A breaker may close only when its truck is in an end position and the breaker is open. The closing shaft carries a pin that has to push an upright rod down by 6.1 before the spring is let go, and by 7.5 in all. Whatever holds the rod up blocks closing. Please design the rod.

Heights are from the frame floor's top.
- Underside of the pin: 224.5.
- A guide with a hole of 8: from 60 to 76.
- A pawl 3 thick: from 76 to 79. With the breaker closed, its fork, 5.4 wide, swings in and must hold the rod within 1 mm of travel.
- Hole in the floor: 8.5, through 4 mm.
- Below it, the plate that the truck's lock holds up: top at -6.
- Return spring: 10.5 outside, standing on the floor, 22 long as fitted, 4 N.

A hard push on the button brings 160 N onto the rod. 3,000 a year.

The rod is a plain push rod with two cuts in it, so I turn it from free-cutting bright bar and grind it to 7.92 for the guide's hole of 8. It is 230.5 long and just touches the pin above and the plate below. Both ends are round, because the pin swings over the one and the plate tilts under the other.

For the pawl there is a neck of 5, which enters the 5.4 fork with 0.2 on each side. It is 4.6 long and leaves 0.8 above and below the pawl, so a pushed rod stops after 0.8. The upper shoulder, which then lands on the fork, is square; the lower flank slopes at 45 degrees. In the neck 160 N give 160/19.6 = 8 MPa.

The upper shoulder's edge has a chamfer of 0.3 x 45 degrees. After 3.8 of travel the shoulder has to enter the guide's hole with 0.04 of play a side, but the rod can lean in guide and floor and then stands about 0.07 off centre there. A sharp edge could catch on the guide short of the 6.1, and the breaker wouldn't close; the chamfer leads it in. The shoulder's face is still 7.3 across, over a fork of 5.4.

A groove 22 above the floor takes a clip of size 6, on which the return spring presses. A turned collar would do the same, but would need thicker bar, and the rod could no longer be slid up through the floor.

The model, in CadQuery:

```python
"""Blocking rod. The closing shaft can only turn if this rod can go down. Between the truck's end positions the truck's lock holds it up, and while the breaker is closed the pawl in its neck.
The rod stands along z; z = 0 lies 57 below the top of the frame's floor."""

from math import sqrt
import cadquery as cq

TRAY_Z = 3
TRAY_H = 45
TRAY_TOP = TRAY_Z + TRAY_H
FOOT_H = 5
LOCK_T = 5
LOCK_WEB = 41
WALL = 4
FLOOR_Z = TRAY_TOP + FOOT_H
FLOOR_TOP = FLOOR_Z + WALL
CAMSHAFT = (66, 219)
CLOSE_SHAFT = (CAMSHAFT[0], 284)
POST_D = 5
PUSH_ROD_D = 8
BUTTON_BAR_W = 16
ROD_PLAY = 0.08
BLOCK_BAR = (85, 125)
PAWL_Z = BLOCK_BAR[1] + BUTTON_BAR_W / 2
PAWL_T = 3
PAWL_CLEAR = 0.8
BLOCK_NECK = 5
BLOCK_LEAD = 0.3  # chamfer that leads the upper shoulder into the guide's hole
BUTTON_SPRING = (10.5, 0.7, 22, 34, 7)
BLOCK_CLIP_Z = FLOOR_TOP + BUTTON_SPRING[2]


E_CLIPS = {4: (9, 0.7), 6: (12, 0.7), 9: (18.5, 1.1), 12: (23, 1.3)}


def clip_groove(r, z, size):
    """Corners of the groove for a clip DIN 6799 that begins at z."""
    past = z + E_CLIPS[size][1] + 0.05
    return [(r, z), (size / 2, z), (size / 2, past), (r, past)]


r, low, high = (PUSH_ROD_D - ROD_PLAY) / 2, LOCK_WEB + 2 * LOCK_T, CLOSE_SHAFT[1] - POST_D / 2
neck, foot, shoulder = BLOCK_NECK / 2, PAWL_Z - PAWL_CLEAR, PAWL_Z + PAWL_T + PAWL_CLEAR
mid = r * sqrt(0.5)

rod = (
    cq.Workplane("XZ")
    .moveTo(0, low)
    .threePointArc((mid, low + r - mid), (r, low + r))
    .polyline(
        [
            *clip_groove(r, BLOCK_CLIP_Z, 6),
            (r, foot + neck - r),
            (neck, foot),
            (neck, shoulder),
            (r - BLOCK_LEAD, shoulder),
            (r, shoulder + BLOCK_LEAD),
            (r, high - r),
        ],
        includeCurrent=True,
    )
    .threePointArc((mid, high - r + mid), (0, high))
    .close()
    .revolve(360, (0, 0, 0), (0, 1, 0))
)

result = rod
```
